In a servo motor's holding brake, a thin friction disc floats along the shaft while this part carries its torque. Heights are from the shaft's shoulder.

- Shaft: seat 25.025 mm, 22 mm long, then a circlip. A key 8 mm wide and 20 long stands 3 mm above the seat, at mid-length.
- Disc: 2 mm thick, lying between 7.4 and 9.4. Internal spline of module 2, 22 teeth, straight flanks at 30°, inner diameter 42.4 mm.
- Torque 43 N m, both ways; at most 0.3° of play at the spline.
- The closed brake is lowered over this part blind, so it must find the disc by itself.
- Room: 50 mm across, both below the disc (a shim ring, up to height 0.3) and above it, up to height 25.
- 6,000 a year.

A spline, a keyway and a plain bore along one direction suit sintering: the press forms the whole outline. Only nose and bore are machined, and the bore is ground to 25.00 mm for a shrink fit that leaves no play on the shaft. The keyway backs it up.

The teeth are 0.1 mm thinner than their spaces, which is 0.26° at the 22 mm pitch radius. The teeth overlap by 1.8 mm, of which the 0.4 mm rounding on both parts' tips leaves 1.43 mm of flank in contact. On that height and 2 mm of disc, 43 N m presses the flanks with about 31 MPa.

Full teeth are needed only as far as the disc, so they end at 10.5 mm. Above them a plain nose of 40.8 mm passes through the disc's 42.4 mm opening, and a cone down to 37 mm leads it in. The disc is roughly centred before the teeth meet; turning the shaft then drops them in.

The model, in FreeCAD:

```python
"""Brake hub."""

import math
import FreeCAD as App
import Part
from FreeCAD import Vector

LEAD = 0.5
HUB_SEAT_D = 25
KEY_W = 8
HUB_KEYWAY = 3.3
SPLINE_MODULE, SPLINE_TEETH, SPLINE_ANGLE, SPLINE_PLAY, HUB_L = 2, 22, 30, 0.1, 22
HUB_TEETH_L, HUB_NOSE_D, HUB_END_D, HUB_LEAD_ANGLE = 10.5, 40.8, 37, 30  # the plain nose centres the disc before the teeth meet
Z_AXIS = Vector(0, 0, 1)


def polar(radius, angle):
    return Vector(radius * math.cos(math.radians(angle)), radius * math.sin(math.radians(angle)), 0)


def lean(height, angle):
    return height * math.tan(math.radians(angle))


def profile(points):
    """A half section (r, z), to revolve about Z."""
    corners = [Vector(r, 0, z) for r, z in points]
    return Part.Face(Part.makePolygon(corners + corners[:1]))


def removed(path, z):
    """What a turning tool takes: all between its path and the height z."""
    return profile([(path[0][0], z), *path, (path[-1][0], z)])


def rounded(points, radius):
    """A polygon face in XY with all its corners rounded by radius."""
    arcs = []
    for i, corner in enumerate(points):
        back = (points[i - 1] - corner).normalize()
        ahead = (points[(i + 1) % len(points)] - corner).normalize()
        half = back.getAngle(ahead) / 2
        inward = (back + ahead).normalize()
        reach = radius / math.tan(half)
        middle = corner + inward * (radius / math.sin(half) - radius)
        arcs.append((corner + back * reach, middle, corner + ahead * reach))
    edges = []
    for i, (start, middle, end) in enumerate(arcs):
        edges.append(Part.LineSegment(arcs[i - 1][2], start).toShape())
        edges.append(Part.Arc(start, middle, end).toShape())
    return Part.Face(Part.Wire(edges))


def spline_points(play, root, tip):
    """Straight-flanked teeth, root and tip measured from the pitch circle."""
    pitch_r, points = SPLINE_MODULE * SPLINE_TEETH / 2, []
    for k in range(SPLINE_TEETH):
        for side, depth in ((-1, root), (-1, tip), (1, tip), (1, root)):
            half = (math.pi * SPLINE_MODULE / 2 + play) / 2 - lean(depth, SPLINE_ANGLE)
            points.append(polar(pitch_r + depth, 360 * k / SPLINE_TEETH + side * math.degrees(half / (pitch_r + depth))))
    return points


HUB_SPLINE = spline_points(-SPLINE_PLAY, -0.75 * SPLINE_MODULE, 0.5 * SPLINE_MODULE)
HUB_TIP_R, SPLINE_R = SPLINE_MODULE * (SPLINE_TEETH + 1) / 2, 0.4
HUB_NOSE_PATH = [(HUB_END_D / 2, HUB_L), (HUB_NOSE_D / 2, HUB_L - lean((HUB_NOSE_D - HUB_END_D) / 2, 90 - HUB_LEAD_ANGLE)),
                 (HUB_NOSE_D / 2, HUB_TEETH_L + lean(HUB_TIP_R - HUB_NOSE_D / 2, HUB_LEAD_ANGLE)), (HUB_TIP_R + LEAD, HUB_TEETH_L - lean(LEAD, HUB_LEAD_ANGLE))]

key_x, key_y = HUB_SEAT_D / 2 + HUB_KEYWAY, (KEY_W + 0.04) / 2
keyway = rounded([Vector(0, -key_y, 0), Vector(key_x, -key_y, 0), Vector(key_x, key_y, 0), Vector(0, key_y, 0)], 0.25)

hub = rounded(HUB_SPLINE, SPLINE_R).extrude(Z_AXIS * HUB_L)
hub = hub.cut(Part.makeCylinder(HUB_SEAT_D / 2, HUB_L))
hub = hub.cut(keyway.extrude(Z_AXIS * HUB_L))
hub = hub.cut(removed(HUB_NOSE_PATH, HUB_L + 1).revolve(Vector(0, 0, 0), Z_AXIS, 360))
hub = hub.cut(Part.makeCone(HUB_SEAT_D / 2 + LEAD, HUB_SEAT_D / 2 - 1, LEAD + 1))

result = hub.removeSplitter()
Part.show(result)
```
